Four pins hold a gripper to its robot; a lock ring in the robot closes on them at each tool change. Sizes run from the face of the aluminium coupling body on which the pin stands.

1. Towards the robot: a socket for a 14 mm pin that reaches 16 mm. The lock ring needs a groove 10 mm in diameter, from 2 to 6 mm off the face.
2. Into the body: a 10 mm locating hole, 6 mm deep. An M5 screw comes through it from behind, and its tip ends 3 mm beyond the face on the robot's side.
3. The robot may arrive about 1 mm off centre.
4. Pull on one pin: up to 250 N.
5. Release agent and condensation are present.
6. Quantity: 600 a year.

A pin that rubs at every tool change and mustn't rust points to stainless steel; 303 is the grade that turns freely. Nearly the whole pin is turned in one chucking, so pilot, shank and groove run true to each other.

The pilot is 9.95 mm in diameter and 5 mm long. In a 6 mm deep hole it can't bottom, so the shoulder seats on the body. The M5 thread starts at the pilot's end, and the screw engages over 8 mm.

The weakest section is the groove, where the thread runs inside it: π/4 x (10² - 5²) = 59 mm², so 250 N gives 4 MPa.

The last 5 mm taper from 14 to 11 mm. That leads the pin in from 1.5 mm off centre.

The part in CadQuery (millimetres):

```python
"""Coupling pin. z = 0 bears on the coupling; the robot's lock ring takes the groove."""

from math import radians, tan
import cadquery as cq

M5 = (5, 0.8, 4.2)
LEAD_IN = 0.4  # chamfer on seats and spigots
PIN_D, PIN_LENGTH, PIN_TIP, PIN_TAPER = 14, 16, 11, 5
PIN_GROOVE_D, PIN_GROOVE_AT, PIN_GROOVE = 10, 2, 4
PILOT_D = 10
PILOT_LENGTH = 5
PILOT_PLAY = 0.05
PIN_TAP, PIN_DRILL = 11, 13.5


def turned(points):
    """A round piece, from the (radius, z) points of its half section."""
    return cq.Workplane("XZ").polyline(points).close().revolve(360, (0, 0), (0, 1))


def drill_point(d):
    """Height of the 140 degree cone that a drill leaves."""
    return d / 2 * tan(radians(20))


def blind_hole(d, depth, thread=None, tapped=0):
    """The room of a drilled hole from z = 0 down; with a thread, at its major diameter as far as it is tapped."""
    mouth = [(thread[0] / 2, 0), (thread[0] / 2, -tapped), (d / 2, -tapped)] if thread else [(d / 2, 0)]
    return turned([(0, 0), *mouth, (d / 2, -depth), (0, -depth - drill_point(d))])


r, pilot, groove = PIN_D / 2, (PILOT_D - PILOT_PLAY) / 2, PIN_GROOVE_AT + PIN_GROOVE
pin = turned([
    (0, -PIN_LENGTH), (PIN_TIP / 2, -PIN_LENGTH), (r, PIN_TAPER - PIN_LENGTH),
    (r, -groove), (PIN_GROOVE_D / 2, -groove), (PIN_GROOVE_D / 2, -PIN_GROOVE_AT), (r, -PIN_GROOVE_AT),
    (r, 0), (pilot, 0), (pilot, PILOT_LENGTH - LEAD_IN), (pilot - LEAD_IN, PILOT_LENGTH), (0, PILOT_LENGTH),
])

result = pin.cut(blind_hole(M5[2], PIN_DRILL, M5, PIN_TAP).translate((0, 0, PILOT_LENGTH)))
```
